- Holds a pinion on the end of its shaft, pressed against a shoulder.
- It lies in a round recess in the pinion, 23 mm in diameter and 10 mm deep. The recess floor has a 16 mm bore with a keyway, 5 mm wide and 2.3 mm deep, and stands 0.5 mm beyond the shaft's end.
- An M5 × 16 cap screw, head 8.5 mm wide and 5 mm high, goes through it into the shaft, which is threaded 14 mm deep.
- Nothing may stand out of the recess: a fixed floor passes 1.5 mm away.
- The teeth are straight and give no axial thrust, so the load is the screw's clamping force, about 2 kN when it is tightened to 2 N m.
- Greasy surroundings. Quantity: 500 a year.

A standard M5 washer would drop into the 16 mm bore, so this one is made to bridge it. It is turned from free-cutting steel bar, faced on both sides and blackened.

The outside is 22 mm, 0.5 mm clear of the recess all round. After its 0.5 mm chamfer it bears on a ring from 16 to 21 mm, about 133 mm² without the keyway. At 2 kN that is 15 MPa on the pinion.

The thickness is 3 mm. The clamping force dishes it, with about 6 × 2,000 × 5.75 / (2π × 3² × 2.75 × ln 4) = 320 MPa at the edge of its hole, so it should not be thinner. Cold-drawn bar of this size yields at about 375 MPa, so the screw must be held to 0.2 × 2 kN × 5 mm = 2 N m: the 5.5 N m usual for an M5 of class 8.8 would clamp with about 5.5 kN, and give 880 MPa there. With the 5 mm head it fills 8 of the 10 mm depth, so the screw stays 2 mm inside. The screw still reaches 16 − 3 − 0.5 = 12.5 mm into the shaft. The hole is 5.5 mm. Both faces are alike, so it cannot be fitted the wrong way round.

CAD program (CadQuery, mm):

```python
"""Pinion washer."""

import cadquery as cq

CLEAR = {3: 3.4, 4: 4.5, 5: 5.5}
LEAD_IN = 0.5
WASHER_D, WASHER = 22, 3

result = (
    cq.Workplane("XY")
    .circle(WASHER_D / 2)
    .extrude(WASHER)
    .edges("%CIRCLE")
    .chamfer(LEAD_IN)
    .faces(">Z")
    .workplane()
    .hole(CLEAR[5])
)
```
